Two of these parts, facing each other across a 4.05 mm gap, carry the linkage of a small toggle clamp and fix it to a jig. Measure from the sole, the gap's centre plane and the midpoint between two pivots, which lie 13 mm in front and behind, 21 mm up. Their rivets have 4.9 mm shanks and must sit fast: a knurled neck of 5.08 mm presses into one part, and the tail is swelled to fill the hole in the other. M5 screws stand 13.5 mm in front and behind, 11.5 mm from the centre plane. Each part takes 0.93 kN forward and 0.86 kN up at the front pivot, and 0.93 kN rearward and 0.42 kN down at the rear one. A handle in the same plane as this part lands on it 5.5 mm above the rear pivot when closed, and leaves 6.4 mm of radius round the front one. Open, its 5.2 mm radius eye rests 1.2 mm ahead of the midpoint, 21.8 mm up. Indoor workshop, oil and dust; 400,000 a year.

The part has to join an upright plate with two pivots to a flat foot with two screws, so I make it an L, stamped from 2 mm S355MC strip and zinc plated. The inside bend radius is 1 mm, half the thickness, which this cold-forming grade takes and plain S355 may not. A gusset pressed across the bend reaches 3.5 mm up and out, and stiffens the corner against the pull of the pivots.

Each pivot gets a round ear of 5.5 mm radius. That leaves 3 mm of steel round the 5 mm hole, meets the handle at the rear and clears it at the front. The front rivet bears on the hole with 1.27 kN / (5 × 2) = 127 MPa.

Between the ears a scallop of 7.5 mm radius, centred 22.5 mm up, clears the open handle's eye by 0.9 mm. The foot has 6 mm holes for the M5 screws. Front and rear are alike, so the same stamping turned round serves the other side. The pivot holes are pierced after bending, true to the sole.

CAD program (FreeCAD, mm):

```python
"""Base half."""

import FreeCAD as App
import Part
from FreeCAD import Vector
from math import acos, degrees, pi, radians, sin, tan

T, BEND_R = 2, 1  # the strip's thickness and inside bend radius
SEAM = 0.05  # room for the zinc in a stack that the rivets close
GAP = 2 * T + SEAM  # between the base halves; two strips of the linkage fill it
STACK = GAP + 2 * T
BIG = 40  # past any outline that trims a form
PIVOT_Z = 21
PIVOT_SPAN = 26
A, D = (-PIVOT_SPAN / 2, PIVOT_Z), (PIVOT_SPAN / 2, PIVOT_Z)
EAR_R = 5.5
PIVOT_D = 5
BASE_L, BASE_W, FOOT_R = PIVOT_SPAN + 2 * EAR_R, 36.5, 2.5
MOUNT_D, MOUNT_X, MOUNT_Y = 6, 27, 23  # clearance holes for four M5 screws
SCALLOP_R, SCALLOP_Z = 7.5, 22.5
GUSSET_LEG, GUSSET_R, GUSSET_FLANK = 3.5, 2.5, 55


def belt(*wheels):
    """The face inside a line that runs anticlockwise round circles (x, y, r); r < 0 is a hollow, r = 0 a corner."""
    following = wheels[1:] + wheels[:1]
    runs = []
    for (*p, r), (*q, s) in zip(wheels, following):
        p, q = Vector(*p), Vector(*q)
        turn = App.Rotation(Vector(0, 0, 1), -degrees(acos((r - s) / (q - p).Length)))
        out = turn.multVec((q - p).normalize())
        runs.append((p + out * r, q + out * s))
    edges = []
    for (a, b), (c, _), (*q, s) in zip(runs, runs[1:] + runs[:1], following):
        edges.append(Part.LineSegment(a, b).toShape())
        if s:
            q = Vector(*q)
            middle = q + ((b + c) * 0.5 - q).normalize() * abs(s)
            edges.append(Part.Arc(b, middle, c).toShape())
    return Part.Face(Part.Wire(edges))


def base_form(wall):
    """The room in the angle of a base half, up to its inner face (wall = 0) or its outer face (wall = T)."""
    y, z, r = wall - STACK / 2, T - wall, BEND_R + wall
    crest = GUSSET_LEG * sin(pi / 4) - GUSSET_R
    flank = T / tan(radians(GUSSET_FLANK)) + (GUSSET_R - wall) / sin(radians(GUSSET_FLANK))

    room = belt((y - r, z + r, r), (y, BIG, 0), (-BIG, BIG, 0), (-BIG, z, 0))
    room.Placement = App.Placement(Vector(-BIG, 0, 0), App.Rotation(Vector(1, 1, 1), 120))  # x along Y, y along Z
    form = room.extrude(Vector(2 * BIG, 0, 0))

    gusset = belt((0, crest, GUSSET_R - wall), (-flank, crest - T, 0), (flank, crest - T, 0))  # gusset across the bend
    reach = Vector(0, -1, -1).normalize() * (2 * GUSSET_LEG)
    gusset.Placement = App.Placement(Vector(0, -STACK / 2, T) - reach, App.Rotation(Vector(1, 0, 0), 135))
    form = form.cut(gusset.extrude(reach * 2))

    foot = [e for e in form.Edges if 0.1 < e.BoundBox.XLength < BIG / 2]
    return form.makeFillet(r, foot)  # its blend


def base_side():
    side = belt((-BASE_L / 2, 0, 0), (BASE_L / 2, 0, 0), (*D, EAR_R), (0, SCALLOP_Z, -SCALLOP_R), (*A, EAR_R))
    side = side.extrude(Vector(0, 0, BIG))
    for pivot in (A, D):
        side = side.cut(Part.makeCylinder(PIVOT_D / 2, BIG, Vector(*pivot)))
    return side.rotated(Vector(0, 0, 0), Vector(1, 0, 0), 90)


def base_plan():
    x, y = BASE_L / 2 - FOOT_R, BASE_W / 2 - FOOT_R
    plan = belt((-x, -y, FOOT_R), (x, -y, FOOT_R), (x, y, FOOT_R), (-x, y, FOOT_R))
    plan = plan.extrude(Vector(0, 0, BIG))
    for x in (-MOUNT_X / 2, MOUNT_X / 2):
        for y in (-MOUNT_Y / 2, MOUNT_Y / 2):
            plan = plan.cut(Part.makeCylinder(MOUNT_D / 2, BIG, Vector(x, y, 0)))
    return plan


base = base_form(T).cut(base_form(0))
base = base.common(base_side())
base = base.common(base_plan())

result = base.removeSplitter()
Part.show(result)
```
